This bracket carries the pivot of a hand-turned hook on the side wall of a satellite exhibit. The hook keeps a folded wing shut.

Take the wall's face and the centre of a 36 mm high dark band as datum; the bracket must stay within that band. The pivot is an M6 bolt with a vertical axis, 24 mm out from the wall. The only firm ground is a 30 mm wide aluminium post behind the 1 mm wall, with its centre line 52 mm from the pivot, on the side away from the wing. The wall's edge is 67 mm from the pivot on that side.

The hook is 16 mm wide and pulls straight out with 10 N. It swings from flat on the wall to somewhere past 180°, where it needs a stop. Four a year.

The pivot needs a shelf and the post needs an upright, so stock angle suits: 6063-T6, 35 × 25 × 3 mm, sawn 78 mm long, drilled and painted. Four a year would not justify a folded or milled piece.

The 25 mm leg lies on the wall and fits the 36 mm band. It has two 4.5 mm holes, 14 mm apart, centred on the post. The 35 mm leg stands out as the shelf, with a 6.6 mm hole for the pivot 24 mm from the wall.

The pivot overhangs the post's line by 52 mm, and the bracket's far end bears on the wall 14 mm beyond it. So 10 N at the hook becomes about 47 N on the two screws together, which is little. The upright runs 66 mm past the pivot, and its end stops the hook at 191°.

The part in build123d (millimetres):

```python
"""Hook bracket. x runs out of the wall, y up, and z along the wall.
y = 0 is the shelf's underside, 10 below the dark band's centre; z = 0 is the wall's middle, and the pivot stands at z = -492."""

from build123d import *

BODY_D = 1120
WALL_T = 1
TUBE = 30
POST_Y = BODY_D / 2 - WALL_T - TUBE / 2
HOOK_Y = 492
HOOK_NOSE = 24
HOOK_ANGLE, HOOK_FOOT, HOOK_Z, HOOK_SCREWS = (35, 25, 3), (480, 558), -10, [(POST_Y + k * 7, 7) for k in (-1, 1)]  # the angle's legs and thickness; its ends, from the wall's middle; its underside, from the band's centre; its screws, from both
CLEAR = {3: 3.4, 4: 4.5, 5: 5.5, 6: 6.6, 8: 9, 10: 11}
X, Y, Z = Vector(1, 0, 0), Vector(0, 1, 0), Vector(0, 0, 1)
UP = (Align.CENTER, Align.CENTER, Align.MIN)


def rod(start, way, d, length, mode=Mode.ADD):
    with Locations(Plane(start, z_dir=way)):
        Cylinder(d / 2, length, align=UP, mode=mode)


def bore(start, way, d, depth):
    rod(start, way, d, depth, Mode.SUBTRACT)


def outline(points, plane=Plane.XY):
    with BuildSketch() as sketch:
        with BuildLine():
            Polyline(*points, close=True)
        make_face()
    return plane * sketch.sketch


HOOK_X = HOOK_NOSE + 0.05

w, h, t = HOOK_ANGLE
with BuildPart() as bracket:
    extrude(outline([(0, 0), (w, 0), (w, t), (t, t), (t, h), (0, h)], Plane.XY.offset(-HOOK_FOOT[1])), HOOK_FOOT[1] - HOOK_FOOT[0], dir=Z)
    bore((HOOK_X, 0, -HOOK_Y), Y, CLEAR[6], t)
    for y, z in HOOK_SCREWS:
        bore((0, z - HOOK_Z, -y), X, CLEAR[4], t)

result = bracket.part
```
